A line-reading camera looks down at floor tape through an opening in a robot's base plate, and this part hangs it there. Take the plate's top as datum. The camera is 58 mm wide, 46 deep and 30 high, weighs 160 g, and its top must lie 23 mm above the datum. It has two M4 threads in that top, 16 mm either side of the middle, on a line 10 mm to the rear of the camera's centre. The plate has M4 threads on the same line, 46 mm either side, and its opening is 62 mm wide. The camera's lead leaves to the rear. Another plate lies 70 mm above the datum. Floor joints may shake the camera with five times its weight. Thirty are made a year.

All four threads lie on one line, so a single strip bent to a hat reaches them. It is 2 mm DC01 sheet, 22 mm wide, laser-cut, bent feet first and zinc-plated.

The underside of the hat's top is 23 mm above the plate, which sets the camera's height with no shims. The legs stand 64 mm apart inside, leaving 3 mm on each side of the camera and landing just outside the 62 mm opening. Front and rear stay open, so the lead leaves freely.

Five times the camera's weight is 8 N. Taken as a load in the middle of a 64 mm beam, that gives 0.13 N m / 14.7 mm³ = 9 MPa. The camera's centre hangs 10 mm ahead of the strip, and the twist, 0.04 N m to each leg, adds under 2 MPa of shear. So the thickness serves stiffness and easy bending. The 4.5 mm holes leave a little room to align the camera before the screws are tightened.

The part in CadQuery (millimetres):

```python
"""Reader bracket."""

import cadquery as cq

SIDES = (1, -1)
CLEAR = {3: 3.4, 4: 4.5, 5: 5.5, 6: 6.6, 8: 9}


def pairs(*points):
    return [(s * x, y) for x, y in points for s in SIDES]


BASE_Z, BASE_T = 20, 10
BASE_TOP = BASE_Z + BASE_T
READER = (58, 46, 30)
READER_Z = 23
BRACKET_T = 2
BEND_R = 2
READER_HOLES, READER_FEET = pairs((16, -335)), pairs((46, -335))


def at_corners(*points):
    """Picks the edges that stand at these (x, z) points, on both sides."""
    return lambda e: any(
        abs(abs(e.Center().x) - x) < 0.01 and abs(e.Center().z - z) < 0.01 for x, z in points
    )


leg, foot, top = READER[0] / 2 + 3, READER_FEET[0][0] + 8, READER_Z + READER[2] - BASE_TOP
near = [(-foot, 0), (-leg, 0), (-leg, top), (leg, top), (leg, 0), (foot, 0)]
far = [
    (foot, BRACKET_T),
    (leg + BRACKET_T, BRACKET_T),
    (leg + BRACKET_T, top + BRACKET_T),
    (-leg - BRACKET_T, top + BRACKET_T),
    (-leg - BRACKET_T, BRACKET_T),
    (-foot, BRACKET_T),
]

part = cq.Workplane("XZ").polyline(near + far).close().extrude(11, both=True)

# bends: radii are inside
part = (
    part.edges("|Y")
    .filter(at_corners((leg, 0), (leg + BRACKET_T, top + BRACKET_T)))
    .fillet(BEND_R + BRACKET_T)
)
part = (
    part.edges("|Y")
    .filter(at_corners((leg, top), (leg + BRACKET_T, BRACKET_T)))
    .fillet(BEND_R)
)

holes = (
    cq.Workplane("XY")
    .pushPoints([(x, 0) for x, _ in READER_FEET + READER_HOLES])
    .circle(CLEAR[4] / 2)
    .extrude(top + BRACKET_T)
)

result = part.cut(holes)
```
